- Bearing for a steel see-saw lever in a circuit breaker's racking interlock.
- The lever is 4 thick with a reamed 10 mm bore. It swings about 6° and needs 0.2 play on each face.
- Only the lever's own weight returns it: about 10 N mm from 0.14 kg. The pivot must not hold it up.
- In front lies a steel boss with a flat end 14 in diameter, tapped M5. Behind comes the head of an M5 screw, 9.5 across. The screw is tightened fully and must leave the lever free.
- The lever must not come off backward.
- Load across the axis while tripping: about 44 N (estimate).
- Greased once, then no service. Indoors, up to 40 °C.
- One per breaker, 500 a year.

A screw that clamped the lever itself would stop it falling back, so the bush takes the clamping and the lever turns on it.

It is turned from CuSn12 bar in one piece with its collar. Bronze runs well on the steel lever. With a friction of 0.15, the lever's 1.3 N at 5 mm radius resists with about 1 N mm, against the 10 N mm that returns it.

- **Journal:** 9.9 in diameter, 0.1 under the bore, and 4.4 long, which is the lever's 4 plus 0.2 on each side.
- **Collar:** 15 across and 2 thick. It overlaps the lever's bore by 2.5 all round and keeps the lever on.
- **Bore:** 5.2, close on the M5 screw, so the pivot stays within 0.1 of the screw's axis.
- **Pressure:** 44 N / (9.9 x 4) mm² = 1.1 MPa, which is light for bronze.
- **Lead:** a 0.3 chamfer at the boss end helps it into the lever.

The part in FreeCAD (millimetres):

```python
"""Interlock bush."""

import FreeCAD as App
import Part
from FreeCAD import Vector

SEESAW_T = 4
SEESAW_PLAY = 0.2
SEESAW_BORE = 10
SEESAW_COLLAR = 2
SEESAW_GAP = SEESAW_T + 2 * SEESAW_PLAY


def lathe(*profile):
    """Revolves a profile of (diameter, z) about z."""
    points = [Vector(diameter / 2, 0, z) for diameter, z in profile]
    face = Part.Face(Part.makePolygon(points + points[:1]))
    return face.revolve(Vector(0, 0, 0), Vector(0, 0, 1), 360)


d, top = SEESAW_BORE - 0.1, SEESAW_GAP + SEESAW_COLLAR
# screwed down on the boss; the lever turns on it
bush = lathe((5.2, 0), (d - 0.6, 0), (d, 0.3), (d, SEESAW_GAP), (SEESAW_BORE + 5, SEESAW_GAP), (SEESAW_BORE + 5, top), (5.2, top))

result = bush
Part.show(result)
```
